Inside the thin plastic dome that covers a quadcopter's battery bay, this part gives the seal a flat face to press on and the hinge something firm to hold. From the bay's axis and the hull's rim plane, the dome's inner face has a radius of 204 mm about a point 133 mm below the rim, and the pressing face belongs 4 mm above the rim; the bay's edge is a 140 mm radius cut by a flat 126 mm out, with 30 mm corners, and the seal touches up to 8 mm outside that edge. On the flat's side a hinge leaf is held from below by two M2.5 screws, 140 mm out and 16 mm apart, which pass through the part into a tapped aluminium plate on its upper face, and brings about 0.9 N m when the lid falls open, while the seal pushes with 7 N in all; damp reaches the part, and the yearly need is 300.

A flat face is what the seal needs, so I start from flat stock: 2 mm phenolic laminate, light and stiff, routed to outline. It bonds into the dome.

The opening follows the bay's edge 1 mm outside it, so the batteries still pass. The outside is 301 mm in diameter. That leaves a band 9.5 mm wide, which covers the seal's 8 mm with some to spare. Behind the flat the band widens to 23.5 mm and gives the hinge leaf its seat, with two 2.9 mm holes.

At this height the dome leans about 43 degrees from upright. A 1.5 mm bevel at 45 degrees on the upper outer edge follows it, so the adhesive has a narrow, nearly even gap and not just a sharp corner to hold.

The model, in build123d:

```python
"""Lid ring. It presses the gasket.

The origin is on the bay's axis in the pressing face, 4 mm above the hull's rim, with z up and the hinge toward -X.
RIM, LID_TOP, LID_CENTRE and LID_RING_Z are heights from a level 52 mm below the rim.
"""

import math
from build123d import *

BOND = 0.15  # bond line
PLATE = 2
M25_FREE = 2.9
RIM = 52
BAY_R, BAY_FLAT, BAY_CORNER = 140, 126, 30  # the flat leads the gasket past the hinge
LID_R = 205
LID_TOP = 124
LID_WALL = 1
LID_RING_BEVEL = 1.5
HINGE_X = -158
KNUCKLE = 4
HINGE_PITCH = 16
LID_LEAF = (18, 22)
LID_CENTRE = LID_TOP - LID_R
LID_RING_Z = RIM + KNUCKLE
LID_LEAF_SCREWS = [(HINGE_X + LID_LEAF[0], s * HINGE_PITCH / 2) for s in (1, -1)]


def bay(grow=0):
    """The outline of the bay's opening, set out by a distance"""
    with BuildSketch() as outline:
        Circle(BAY_R + grow)
        with Locations((-BAY_FLAT - grow, 0)):
            Rectangle(3 * BAY_R, 3 * BAY_R, align=(Align.MIN, Align.CENTER), mode=Mode.INTERSECT)
        fillet(outline.vertices().filter_by(lambda v: v.X < 0), BAY_CORNER + grow)
    return outline.sketch


LID_RING_OUT = round(math.sqrt((LID_R - LID_WALL - BOND) ** 2 - (LID_RING_Z + PLATE - LID_CENTRE) ** 2) + LID_RING_BEVEL - 0.1, 1)

opening = bay(1)
with BuildPart() as ring:
    with BuildSketch():
        Circle(LID_RING_OUT)
        add(opening, mode=Mode.SUBTRACT)
        with Locations(*LID_LEAF_SCREWS):
            Circle(M25_FREE / 2, mode=Mode.SUBTRACT)
    extrude(amount=PLATE)
    chamfer(ring.faces().sort_by(Axis.Z)[-1].outer_wire().edges(), LID_RING_BEVEL)

result = ring.part
```
